This is the body of a disposable 5 mL sample tube, 5 million a year, with heights measured down from its rim. Its blue polyethylene cap (1.2 g, centre of mass 2.6 mm down) has a plug of 14.23 mm at 3.0 mm, a land of 15.96 mm from 0.15 to 0.25 mm, and a right-hand, one-start thread of 2.5 mm pitch from 1.0 to 7.6 mm, with crests at 16.2 and roots at 17.6 mm; its edge is at 9.2 mm. The tube hangs uncapped in open plates with 16.5 to 17.5 mm holes, stands capped on a 10 degree slope, and may reach 68 mm down. It shows 2, 3, 4 and 5 mL, and a 71 mm pipette tip leaves under 0.05 mL. It bears 95 kPa, 355 N between thread and rim, a twist of 0.8 N m against gloved fingers, -80 °C, and 121 °C when open.

Clear medical polypropylene stands the autoclave, and injection moulding gives the bore and neck their accuracy. The mouth is 14.0 mm where the plug seals, 0.23 mm under it, and flares to 14.8 mm at the rim to lead it in. The neck is 16.0 mm, 0.04 mm over the land. The thread is called out on a 17.5 mm band.

An 18.5 mm flange starts 10.8 mm down, 1.6 mm clear of the cap, and cannot pass a 17.5 mm hole. Below it the barrel tapers from 16.0 to 15.2 mm for draft, with a 1.09 mm wall: 95 kPa makes only 0.6 MPa in it.

A cone of 35 degrees half angle gathers the last drops 56.2 mm down. A skirt round it carries the tube, which tips at 11.5 degrees, and keeps the gate's pip 0.9 mm off the bench. Thirty flutes, open at the foot, give fingers a hold. Scale lines stand 0.05 mm proud, low enough to slip from the cavity.

CAD program (FreeCAD, mm):

```python
"""Tube, standing on z = 0 with z upward; the rim, from which the brief measures down, is at z = 58.5."""

from math import cos, pi, radians, sin, tan
import FreeCAD as App
import Part
from FreeCAD import Vector

HEIGHT = 60.0  # with the cap on
ROOF_T = 1.5
CORNER_R = 0.25  # at the roots of floor, flange and thread
PIP_D, PIP_H = 1.0, 0.3  # the pin gate's pip, under the cone
RIM_Z = HEIGHT - ROOF_T
BARREL_D = 16.0  # under the flange, and the neck; for racks with holes of 16.5 to 17.5 at a pitch of 24 or more
TUBE_DRAFT = 0.5
FLANGE_D, FLANGE_T, FLANGE_Z, FLANGE_R = 18.5, 1.2, 46.5, 0.3
MOUTH_D, MOUTH_L, MOUTH_DRAFT = 14.0, 1.0, 1  # the polished sealing bore
FLARE_W, FLARE_L = 0.4, 3.0  # its lead-in; the seal lies at its foot, where the plug can give
SEAL_Z = RIM_Z - FLARE_L
RIM_R = 0.15  # on the rim's outer edge
CONE_Z = 10.6  # where the bore meets the floor
CONE_ANGLE, TIP_R, FLOOR_T = 35, 1.5, 1.1  # the floor's half angle, the radius in its tip and its wall
SKIRT_T = 1.0  # at the standing edge
FLUTES, FLUTE_H, FLUTE_R, FLUTE_DEPTH = 30, 9.6, 0.5, 0.3
MARK_W, MARK_H = 0.4, 0.05  # engraved in the cavity, so they stand proud, by less than the barrel shrinks
LINE_ML, LINE_ARC = (2, 3, 4), 30
FULL_ML, DASH_ARC, DASH_OFFSET = 5, 14, 33  # the top mark is two dashes, so many degrees to each side
THREAD_D = 17.5
PITCH = 2.5
TURNS = 2.25
THREAD_H = (THREAD_D - BARREL_D) / 2
THREAD_TOP = RIM_Z - 2.0
THREAD_BOTTOM = THREAD_TOP - TURNS * PITCH
ORIGIN, UP = Vector(0, 0, 0), Vector(0, 0, 1)


def slope(degrees):
    return tan(radians(degrees))


def barrel_r(z):
    return BARREL_D / 2 - (FLANGE_Z - z) * slope(TUBE_DRAFT)


def bore_r(z):
    return MOUTH_D / 2 - MOUTH_L * slope(MOUTH_DRAFT) - (SEAL_Z - MOUTH_L - z) * slope(TUBE_DRAFT)


def level(ml):
    """The height of so many millilitres, in the cone and the tapered bore above it."""
    r, taper = bore_r(CONE_Z), slope(TUBE_DRAFT)
    above_cone = 1000 * ml - pi * r**3 / slope(CONE_ANGLE) / 3
    return CONE_Z + ((r**3 + 3 * taper * above_cone / pi) ** (1 / 3) - r) / taper


def tip(radius):
    """Three points of the floor's round tip, from the axis out to the cone."""
    centre_z = FLOOR_Z + TIP_R
    angles = radians((90 + CONE_ANGLE) / 2), radians(CONE_ANGLE)
    return [Vector(0, 0, centre_z - radius)] + [
        Vector(radius * cos(a), 0, centre_z - radius * sin(a)) for a in angles]


def rounding(before, corner, after, radius):
    """Three points of the arc that rounds a corner."""
    a, b = (before - corner).normalize(), (after - corner).normalize()
    half = a.getAngle(b) / 2
    inward = (a + b).normalize()
    reach = radius / tan(half)
    return [corner + a * reach, corner + inward * (radius / sin(half) - radius), corner + b * reach]


APEX_Z = CONE_Z - bore_r(CONE_Z) / slope(CONE_ANGLE)
FLOOR_Z = APEX_Z + TIP_R / sin(radians(CONE_ANGLE)) - TIP_R  # the lowest point inside
TUBE_GATE_Z = FLOOR_Z - FLOOR_T - PIP_H

neck_r, skirt_r = BARREL_D / 2, barrel_r(0) - SKIRT_T
under_z, under_r = APEX_Z - FLOOR_T / sin(radians(CONE_ANGLE)), skirt_r - CONE_Z * slope(TUBE_DRAFT)
knee = (bore_r(CONE_Z), CONE_Z)
under_knee = (under_r, under_z + under_r / slope(CONE_ANGLE))
under_flange, over_flange = (neck_r, FLANGE_Z), (neck_r, FLANGE_Z + FLANGE_T)
under_thread, rim = (neck_r, THREAD_BOTTOM - THREAD_H / 4), (neck_r, RIM_Z)
marks = [(ml, 0, LINE_ARC) for ml in LINE_ML] + [(FULL_ML, side * DASH_OFFSET, DASH_ARC) for side in (-1, 1)]

# Floor, skirt, barrel, flange, neck and bore
corners = [  # each with its radius
    (under_knee, CORNER_R),
    ((skirt_r, 0), 0),
    ((barrel_r(0), 0), 0),
    (under_flange, CORNER_R),
    ((FLANGE_D / 2, FLANGE_Z), FLANGE_R),
    ((FLANGE_D / 2, FLANGE_Z + FLANGE_T), FLANGE_R),
    (over_flange, CORNER_R),
    (under_thread, CORNER_R),
    ((THREAD_D / 2, THREAD_BOTTOM), 0),
    ((THREAD_D / 2, THREAD_TOP), 0),
    ((neck_r, THREAD_TOP + THREAD_H), 0),
    (rim, RIM_R),
    ((MOUTH_D / 2 + FLARE_W, RIM_Z), 0),
    ((MOUTH_D / 2, SEAL_Z), 0),
    ((bore_r(SEAL_Z - MOUTH_L), SEAL_Z - MOUTH_L), 0),
    (knee, TIP_R),
]
outer_tip, inner_tip = tip(TIP_R + FLOOR_T), tip(TIP_R)
points = [outer_tip[-1]] + [Vector(x, 0, z) for (x, z), _ in corners] + [inner_tip[-1]]
edges = [Part.Arc(*outer_tip).toShape()]
last = outer_tip[-1]
for i, (_, radius) in enumerate(corners, 1):
    if radius:
        arc_points = rounding(points[i - 1], points[i], points[i + 1], radius)
        edges.append(Part.makeLine(last, arc_points[0]))
        edges.append(Part.Arc(*arc_points).toShape())
        last = arc_points[-1]
    else:
        edges.append(Part.makeLine(last, points[i]))
        last = points[i]
edges.append(Part.makeLine(last, inner_tip[-1]))
edges.append(Part.Arc(*reversed(inner_tip)).toShape())
edges.append(Part.makeLine(inner_tip[0], outer_tip[0]))
wall = Part.Face(Part.Wire(edges))
tube = wall.revolve(ORIGIN, UP, 360)

# The gate's pip, clear of the bench
pip = Part.makeCylinder(PIP_D / 2, 2 * PIP_H, Vector(0, 0, TUBE_GATE_Z))
tube = tube.fuse(pip).removeSplitter()

# Flutes, open toward the foot
flute = Part.makeCone(FLUTE_R + FLUTE_H * slope(TUBE_DRAFT), FLUTE_R, FLUTE_H)
top_edge = [e for e in flute.Edges if e.BoundBox.ZMin > FLUTE_H - 0.01]
flute = flute.makeFillet(FLUTE_DEPTH, top_edge)
flute = flute.translated(Vector(barrel_r(FLUTE_H) + FLUTE_R - FLUTE_DEPTH, 0, 0))
tube = tube.cut([flute.rotated(ORIGIN, UP, i * 360 / FLUTES) for i in range(FLUTES)])

# Scale toward -y: low ridges with flat flanks, which slip out of the tapered cavity
ridges = []
for ml, offset, arc in marks:
    r, z = barrel_r(level(ml)), level(ml)
    ridge = Part.Face(Part.makePolygon([
        Vector(r + MARK_H, 0, z),
        Vector(r - MARK_H, 0, z + MARK_W),
        Vector(r - MARK_H, 0, z - MARK_W),
        Vector(r + MARK_H, 0, z),
    ]))
    ridge = ridge.rotated(ORIGIN, UP, -90 + offset - arc / 2)
    ridges.append(ridge.revolve(ORIGIN, UP, arc))
tube = tube.fuse(ridges).removeSplitter()

result = tube
Part.show(result)
```
